This block holds the lift servo in a robot leg's hip and joins the two arms of the hip's fork. Datum: swing axis, at the lift axis's height; x outward, y toward the servo's horn, z up, mm.
- Servo: standard size, shaft along y at x 39, z 0. Case 19.7 wide, z -10.2 to 30.5, back at y -17.9. Lug seats at y 8.7; screws at z -14.1 and 34.4, x 39 ± 5. It goes in with its lead on, which leaves the lower end at y -14.6.
- Bearing stub behind it: flange 19 x 15 x 1.4, journal 9.85, free to shift about 0.6. Its shim bears at y -21.1.
- Upper arm: on z 37.5, 22 wide to x 57; tongue 4.6 x 12 x 2 at x 39, M3 screw at x 52.8.
- Lower arm: under z -17.2, with a lip inside the lower post that rises to z -13.2 and ends at x 28.9; M3 screws at x 39 and 52.8.
- Stall torque 1.0 N m; the servo runs warm.
- Three a year.

The servo heats this piece from inside, so it is ABS. It is printed on its back wall with the lug seats up, which leaves the stub's seat and the servo's pocket open to the top.

Two 6.7 mm posts carry the lugs. At stall they share a couple of 1.0 / 0.0485 = 21 N. A 7.8 mm outer wall ties the posts together and holds the outer arm screws. The side toward the swing axis is left open, so the servo slides in from there. A gate at the root of the lower post, with a 45° roof that prints without support, lets the lead come in with it.

The 3 mm back wall has a shallow pocket that keys the stub's flange, and an 11 mm hole round the 9.85 mm journal, so the stub can find the servo's axis before it is clamped.

A groove takes the upper arm's tongue. All three arm screws run into brass inserts.

The part in build123d (millimetres):

```python
"""Coxa holder left."""

import functools
from build123d import *

COXA = 39
FEMUR_FACE = -34
INSERT_D = 4
INSERT_HOLE = 6
PILOT = 2.4
PILOT_DEPTH = 8.5
PLAY = 0.2
EDGE = 1
SERVO_NEAR = -10.2
SERVO_FAR = 30.5
SERVO_BELOW = -26.6
SERVO_ABOVE = 10
LUG_HOLES = [(x, y) for x in (-14.1, 34.4) for y in (-5, 5)]
GROMMET_OUT, GROMMET_W, GROMMET_Z = 1.8, 4.6, -23.3
HORN_TOP = 17.3
PLATE_T = 5
CARRIER_T = 5
HORN_RECESS = 2
CARRIER_FOOT = HORN_TOP - HORN_RECESS
CARRIER_TOP = CARRIER_FOOT + CARRIER_T
LINK_FACE = CARRIER_TOP + PLATE_T
POCKET_PLAY, POST_T, CRADLE_W, BACK_T = 0.3, 6.7, 20, 3
POST_NEAR, POST_FAR = SERVO_NEAR - POCKET_PLAY, SERVO_FAR + POCKET_PLAY
CRADLE_NEAR, CRADLE_FAR = POST_NEAR - POST_T, POST_FAR + POST_T
BACK_IN = SERVO_BELOW - PLAY
BACK_OUT = BACK_IN - BACK_T
LEAD_SLOT, LEAD_GATE = 4.2, (GROMMET_W / 2 + POCKET_PLAY, GROMMET_Z + GROMMET_W / 2 + POCKET_PLAY)  # the lead's ways through the near post: from the top, or from the side
STUB_FLANGE = (19, 15, 1.4)
STUB_HOLE = 11
STUB_FLOAT = 0.6
LUG_Y = FEMUR_FACE + LINK_FACE  # the lugs' seat; the right-hand holder has its horn toward -y, and is mirrored at the end
ARM_W = 22
COXA_END = 57
COXA_WALL_IN = COXA + CRADLE_W / 2 + PLAY
COXA_SCREW_X = 52.8
TONGUE = (4.6, 12, 2)
ON_BASE = (Align.CENTER, Align.CENTER, Align.MIN)
UP = (0, 0, 1)
DOWN = (0, 0, -1)
FRONT = (0, -1, 0)


def block(xs, ys, zs, mode=Mode.ADD):
    """A box between limits."""
    with Locations([(min(xs), min(ys), min(zs))]):
        Box(*(max(v) - min(v) for v in (xs, ys, zs)), align=Align.MIN, mode=mode)


def pads(points, size, mode=Mode.ADD):
    """Boxes that stand on the points."""
    with Locations(list(points)):
        Box(*size, align=ON_BASE, mode=mode)


def bosses(points, d, height, way=UP, mode=Mode.ADD):
    with Locations([Plane(tuple(p), z_dir=way).location for p in points]):
        Cylinder(d / 2, height, align=ON_BASE, mode=mode)


def drill(points, d, depth, way=DOWN):
    bosses(points, d, depth, way, Mode.SUBTRACT)


def level(points, z):
    return [(*tuple(p)[:2], z) for p in points]


def span(middle, width):
    return middle - width / 2, middle + width / 2


LIFT_SEAT = Plane((COXA, LUG_Y, 0), x_dir=UP, z_dir=FRONT)


@functools.cache
def servo_room(open_side=0):
    """What a holder leaves free: the case, the pilots of the lug screws, the lead's way and the stub's seat.
    The servo comes in with its lead from that side, through a gate under the near post; with 0 it is lowered, and the post is slit right through."""
    with BuildPart() as room:
        block((POST_NEAR, POST_FAR), span(0, CRADLE_W + 2 * PLAY), (BACK_IN, SERVO_ABOVE))
        if open_side:
            (back, top), mouth = LEAD_GATE, CRADLE_W / 2
            with BuildSketch(Plane.YZ.offset(CRADLE_NEAR)):
                Polygon(*[(open_side * y, z) for y, z in ((-back, BACK_IN), (mouth, BACK_IN), (mouth, top + back + mouth), (-back, top))][::open_side], align=None)
            extrude(amount=POST_T)
        else:
            block((POST_NEAR - GROMMET_OUT, POST_NEAR), span(0, GROMMET_W + 2 * POCKET_PLAY), (BACK_IN, 0))
            block((CRADLE_NEAR, POST_NEAR), span(0, LEAD_SLOT), (BACK_IN, 0))
        bosses(level(LUG_HOLES, 0), PILOT, PILOT_DEPTH, DOWN)
        with BuildSketch(Plane.XY.offset(BACK_IN)):
            RectangleRounded(STUB_FLANGE[0] + 2 * STUB_FLOAT, STUB_FLANGE[1] + 2 * STUB_FLOAT, 2)
        extrude(amount=-STUB_FLANGE[2])
        bosses([(0, 0, BACK_IN)], STUB_HOLE, BACK_T, DOWN)
    return room.part


def make_coxa_holder_right():
    """Holds the lift servo upright between the two arms."""
    inner, back = COXA - CRADLE_W / 2, LUG_Y - BACK_OUT
    with BuildPart() as holder:
        with BuildSketch(Plane.XY.offset(CRADLE_NEAR)) as plan:
            Polygon((inner, LUG_Y), (COXA_WALL_IN, LUG_Y), (COXA_WALL_IN, -ARM_W / 2), (COXA_END, -ARM_W / 2), (COXA_END, ARM_W / 2), (COXA_WALL_IN, back), (inner, back), align=None)
            chamfer(plan.vertices().group_by(Axis.X)[-1].sort_by(Axis.Y)[0], EDGE)
        extrude(amount=CRADLE_FAR - CRADLE_NEAR)
        chamfer(holder.faces().sort_by(Axis.Z)[-1].edges().sort_by(Axis.Y)[-1], POST_T - 2 * EDGE)
        add(LIFT_SEAT.location * servo_room(1), mode=Mode.SUBTRACT)
        pads([(COXA, 0, CRADLE_FAR - TONGUE[2] - PLAY)], [v + PLAY for v in TONGUE], Mode.SUBTRACT)
        drill([(COXA_SCREW_X, 0, CRADLE_FAR)], INSERT_D, INSERT_HOLE + 1)
        drill([(COXA_SCREW_X, 0, CRADLE_NEAR), (COXA, 0, CRADLE_NEAR)], INSERT_D, POST_T, UP)
    return holder.part


right = make_coxa_holder_right()

with BuildPart() as left:
    add(mirror(right, about=Plane.XZ, mode=Mode.PRIVATE))

result = left.part
```
